We need a clear front for the lamp head of an outdoor flood light. It must narrow the light of 64 LEDs to about 90 degrees and close the window against rain. Yearly need: 50,000.

Datum: centre of the window, on the LED board's front face.
- LEDs, 2.8 x 3.5 mm: pitch 14 mm in x, from x ±91 inward. Rows at y 24, 11.7, -0.6, -12.9 and -25.2 hold 14, 14, 14, 12 and 10.
- Recess in the housing: 205.5 x 73.5 mm, R9.25. A sensor's surround, radius 24.25 about (0, -41), cuts into its lower edge, with R7.25 where they meet. In the middle of the upper edge, a notch 19 mm wide leaves 0.8 mm for the vestige of the plate's gate.
- The recess has a ledge at z 1.6 for a 2 mm sponge gasket, to be squeezed to 1.4 mm. The ledge is 4 mm wide, and the board's edge bears on its back. The housing's face is at z 5.
- Nine 2.2 mm tapping screws come through the board from behind and reach z 4.2, at (±84, 28.5), (±28, 28.5), (±84, -29.5), (±42, -29.5) and (0, -8.5).

Polycarbonate of a UV-stabilised grade is clear and tough enough for an exposed window, and a polished mould forms all 64 lenses in one shot.

The plate is 205 x 73 mm and 2 mm thick, with a shallow foot round its edge. Behind it, over each LED, stands a solid cone 2.8 mm high that widens from 6 to 7.5 mm. Its flat tip, 0.5 mm from the LED, bends all that enters to within 39 degrees of the axis. A crown of 9 mm radius in front, 1.8 mm proud, gathers these rays, and the cone's flank turns forward those that would pass beside the crown.

A hollow in the cone would keep the plastic thin, but miss the 90 degrees. Take a hollow 3.4 mm across and 2.4 mm deep, in a cone that widens to 8.4 mm, with a crown of 10 mm radius, 0.8 mm proud, and rays from the middle of an LED, 0.7 mm above the board. One at 60 degrees turns at the flank, but leaves the crown about 48 degrees off the axis, on the far side. One at 35 degrees passes in front of the flank and meets the flat face at 55 degrees. Polycarbonate reflects all beyond 39, so the plate traps this ray, and with it about a quarter of the light.

Through the solid cone, the same two rays leave at 35 and 23 degrees. The widest come from the LED's corners, 2.24 mm off the axis, and cross over. One at 70 degrees runs on in the plastic at asin(sin 70 / 1.585) = 36.4 degrees and meets the crown 3.48 mm beyond the axis, where the surface leans by asin(3.48 / 9) = 22.7 degrees. It leaves at 22.7 + asin(1.585 x sin(36.4 - 22.7)) = 44.7 degrees. Those at 60 and 80 degrees leave at 43 and 42. So the lens keeps the light within 45 degrees of the axis, but for the usual reflections and the 4% or so that passes beside the tip.

The price is plastic 2.8 + 2 + 1.8 = 6.6 mm thick at each lens. It cools slowly: at about a minute a shot, the year's 50,000 take some 830 hours, which one mould still does. The 2 mm plate freezes first, so a hot mould is needed, which lets the lens faces sink a little rather than leave voids. A crown that sinks by 0.1 mm widens the light by less than a degree.

Nine bosses reach down to the board. They end 3 mm below the foot, which is the ledge's 1.6 mm plus the squeezed gasket's 1.4 mm. So the screws pull the lens down to a fixed squeeze and hold the board as well. The pilots are 1.9 mm for a 2.2 mm screw, wide on purpose, because polycarbonate cracks under lasting hoop stress.

CAD program (FreeCAD, mm):

```python
"""Lens plate. The brief's datum lies at (0, -41.5, 5) here."""

import math

import FreeCAD as App
import Part
from FreeCAD import Vector

DRAFT = 1.5
BOSS_D = 5
LENS_W, LENS_H, LENS_Y, LENS_R, NOTCH_R, NOTCH_Y = 205, 73, -41.5, 9, 24.5, -82.5
LENS_TOP = 11
LENS_T = 2
LENS_FOOT = 8
LED_Z = 5
LENS_PILOT_D = 1.9
LED_PITCH, LED_ROW_1, LED_ROWS = (14, 12.3), -17.5, (7, 7, 7, 6, 5)  # LEDs in each half row
LEDS = [(s * (6.5 - i) * LED_PITCH[0], LED_ROW_1 - row * LED_PITCH[1]) for row, n in enumerate(LED_ROWS) for i in range(n) for s in (-1, 1)]
CONE_D, CONE_TIP_D, CONE_H, CROWN_R, CROWN_H = 7.5, 6, 2.8, 9, 1.8  # the crown catches every ray that clears the cone's flank
LENS_SCREWS = [(s * x, y) for x, y in ((84, -13), (28, -13), (84, -71), (42, -71)) for s in (-1, 1)] + [(0, -50)]


def cones(points, z, r1, r2, height):
    return [Part.makeCone(r1, r2, height, Vector(x, y, z)) for x, y in points]


def arc(x, y, z, r, start, end):
    angles = [math.radians(a) for a in (start, (start + end) / 2, end)]
    return Part.Arc(*[Vector(x + r * math.cos(a), y + r * math.sin(a), z) for a in angles])


def lens_outline(inset, z):
    right = LENS_W / 2 - inset
    top = LENS_Y + LENS_H / 2 - inset
    bottom = LENS_Y - LENS_H / 2 + inset
    r = LENS_R - inset
    notch_r = NOTCH_R + inset

    # roundings between the notch and the lower edge
    tip_r = LENS_R - 2 - inset
    tip_y = bottom + tip_r
    tip_x = math.sqrt((notch_r + tip_r) ** 2 - (tip_y - NOTCH_Y) ** 2)
    a = math.degrees(math.atan2(tip_y - NOTCH_Y, tip_x))

    curves = [
        Part.LineSegment(Vector(tip_x, bottom, z), Vector(right - r, bottom, z)),
        arc(right - r, bottom + r, z, r, 270, 360),
        Part.LineSegment(Vector(right, bottom + r, z), Vector(right, top - r, z)),
        arc(right - r, top - r, z, r, 0, 90),
        Part.LineSegment(Vector(right - r, top, z), Vector(r - right, top, z)),
        arc(r - right, top - r, z, r, 90, 180),
        Part.LineSegment(Vector(-right, top - r, z), Vector(-right, bottom + r, z)),
        arc(r - right, bottom + r, z, r, 180, 270),
        Part.LineSegment(Vector(r - right, bottom, z), Vector(-tip_x, bottom, z)),
        arc(-tip_x, tip_y, z, tip_r, 270, 360 - a),
        arc(0, NOTCH_Y, z, notch_r, 180 - a, a),
        arc(tip_x, tip_y, z, tip_r, 180 + a, 270),
    ]
    return Part.Wire([c.toShape() for c in curves])


def drafted_lens(inset, z, height):
    top_inset = inset + height * math.tan(math.radians(DRAFT))
    return Part.makeLoft([lens_outline(inset, z), lens_outline(top_inset, z + height)], True, True)


def make_lens_plate():
    inner = LENS_TOP - LENS_T
    lens = drafted_lens(0, LENS_FOOT, LENS_TOP - LENS_FOOT)
    lens = lens.makeFillet(1.2, [e for e in lens.Edges if e.CenterOfMass.z > LENS_TOP - 0.01])
    cavity = drafted_lens(LENS_T + 0.5, LENS_FOOT, inner - LENS_FOOT)

    # over each LED a solid cone that takes in its light, and a crown in front that gathers it
    solid_cones = cones(LEDS, inner - CONE_H, CONE_TIP_D / 2, CONE_D / 2, CONE_H)
    crowns = [
        Part.makeSphere(CROWN_R, Vector(x, y, LENS_TOP + CROWN_H - CROWN_R), Vector(0, 0, 1), 51, 90, 360)
        for x, y in LEDS
    ]

    bosses = cones(LENS_SCREWS, LED_Z, BOSS_D / 2 - 0.2, BOSS_D / 2 - 0.1, inner - LED_Z)
    pilots = [Part.makeCylinder(LENS_PILOT_D / 2, LENS_TOP - 1 - LED_Z, Vector(x, y, LED_Z)) for x, y in LENS_SCREWS]

    return lens.cut(cavity).fuse(solid_cones + crowns + bosses).cut(pilots)


result = make_lens_plate()
Part.show(result)
```
